- In a robot joint, four loose Ø3 mm cables pass a circuit board's edge and reach their plugs just beyond it. As the joint turns a full turn each way they twist and pull. This piece must stop that movement before the plugs.
- Board: 1.6 mm thick, with an open notch 18 mm wide and about 9.4 mm deep at its middle, root corners R2. At its sides the notch is 8.2 mm deep.
- Six of the seven boards sit in a joint's round housing. Its wall stands 0.6 mm off the board's edge, across the notch's open side, so the grip has to come from the board's face. The seventh board, in the robot's base, is open there, and its notch is 10 mm deep throughout.
- Datum: the middle of the notch's root. The cables cross the board 6.5 mm out from it, side by side.
- The plugs are already on the cables, so nothing can be threaded through a closed hole.
- It's fitted last, by hand, and removed for service. No loose hardware near the electronics.
- Warm, closed space; it must not conduct.
- Seven to a robot, 1,400 a year.

Cables with plugs on can only enter from the side, so the grip is a comb with open slots. Moulded in EPDM it insulates, pinches the cables and holds itself on the board.

Four slots, 2.4 mm wide, squeeze each Ø3 cable by 0.6 mm. They're 4.2 mm apart, which leaves 1.8 mm of rubber between them. Each runs from the open end at 8 mm to 2.8 mm from the root, so a cable at 6.5 mm has its centre 1.5 mm behind the mouth.

The middle layer is as thick as the board and 18.4 mm wide, 0.4 mm more than the notch, so it stays by its own pressure. A 1.2 mm flange above and below overlaps the board by 1.2 mm and stops the grip from being pulled through. In a joint the wall leaves no room to slide the grip in along the board, so the far flange is tucked through the notch, one side after the other, as with a rubber grommet. The length of 8 mm keeps it inside the notch, even at the shallower sides.

The model, in build123d:

```python
"""Notch grip. A comb whose groove takes the edge of a board's notch. It holds the harness's four cables just before their plugs."""

from build123d import *

BOARD_T = 1.6
HARNESS_NOTCH = 18
NOTCH_LANE = 6.5
GRIP_SLOT, GRIP_PRESS, GRIP_RIM, GRIP_PITCH = 2.4, 0.4, 1.2, 4.2  # rubber grips pinch each strand of the harness in a slot of its own
GRIP_WAYS = {"red": (2.7, 92, 140), "black": (2.7, 188, 140), "grey": (2.9, 265, 204), "blue": (2.7, 0, 350)}  # the four cables; only their colours and order count here, not the numbers


def outline(corners):
    """A polygon whose corners (x, y, radius) are rounded."""
    with BuildSketch() as sketch:
        with BuildLine():
            Polyline([c[:2] for c in corners], close=True)
        make_face()
        for x, y, r in [c for c in corners if len(c) > 2]:
            fillet(sketch.vertices().sort_by_distance((x, y, 0))[0], r)
    return sketch.sketch


def both_sides(half):
    return [*half, *[(x, -y, *r) for x, y, *r in reversed(half)]]


def prism(sketch, z0, z1, mode=Mode.ADD):
    """Extrudes a sketch between two heights, in the part that is being built."""
    for face in sketch.faces():
        extrude(Pos(0, 0, z0) * face, z1 - z0, dir=(0, 0, 1), mode=mode)


NOTCH_LANES = {colour: GRIP_PITCH * (1.5 - k) for k, colour in enumerate(GRIP_WAYS)}
NOTCH_GRIP_L = NOTCH_LANE + 1.5


def notch_grip_outline(beyond):
    """From the notch's root along +x, and so much larger than the notch."""
    with BuildSketch() as sketch:
        add(outline(both_sides([(-beyond, HARNESS_NOTCH / 2 + beyond, 2 + beyond), (NOTCH_GRIP_L, HARNESS_NOTCH / 2 + beyond)])))
        for y in NOTCH_LANES.values():
            SlotCenterPoint((NOTCH_GRIP_L, y), (NOTCH_GRIP_L / 2, y), GRIP_SLOT, mode=Mode.SUBTRACT)
    return sketch.sketch


with BuildPart() as grip:
    prism(notch_grip_outline(GRIP_PRESS / 2), 0, BOARD_T)
    for z in (-GRIP_RIM, BOARD_T):
        prism(notch_grip_outline(GRIP_RIM), z, z + GRIP_RIM)

result = grip.part
```
